- Clamps the inner ring of a 6001 bearing to the end of a swinging shaft.
- The shaft's 12 mm journal ends 0.2 mm inside the ring's outer face and has an M6 thread in its centre.
- The inner ring is 17 mm across. The seal and the outer ring beyond it stand still and must not be touched.
- A fixed cap with a 25 mm hole surrounds the washer.
- Carries the M6 screw's tightening force, and about 200 N endways when the robot stops.
- The screw's head should not stand out.
- Dry, dusty air; 160 a year.

The washer has to press on the inner ring alone. At 16 mm across it stays within the ring's 17 mm, and it clears the cap's hole by 4.5 mm all round. The journal stops short of the ring's face, so the clamping force goes into the ring and not the shaft's end.

A countersunk M6 keeps the head flush. Its 13.5 mm cone is 3.45 mm deep, so the washer is 4.5 mm thick and keeps about 1 mm under the cone.

I use stainless 303, which is harder than aluminium under a tightened cone and needs no plating. The washer is drilled, countersunk and parted from bar, and its seat is then faced. The outer rim has a 0.5 mm chamfer.

The model, in OpenSCAD:

```openscad
// End washer.

$fn = 96;

LEAD = 0.5;  // chamfer of the outer rim, on the countersunk face
CLEAR_M6 = 6.6;  // clearance hole
WASHER_D = 16;
WASHER_T = 4.5;
SINK_M6 = 13.5;
eps = 0.01;

module countersink_hole(d, sink_d, t) {
    sink_h = (sink_d - d) / 2;  // 90 degree countersink

    translate([0, 0, -eps])
        cylinder(h = t + 2 * eps, d = d);
    translate([0, 0, t - sink_h])
        cylinder(h = sink_h + eps, r1 = d / 2, r2 = sink_d / 2 + eps);
}

module washer() {
    difference() {
        rotate_extrude()
            polygon([
                [0, 0],
                [WASHER_D / 2, 0],
                [WASHER_D / 2, WASHER_T - LEAD],
                [WASHER_D / 2 - LEAD, WASHER_T],
                [0, WASHER_T]
            ]);
        countersink_hole(CLEAR_M6, SINK_M6, WASHER_T);
    }
}

washer();
```
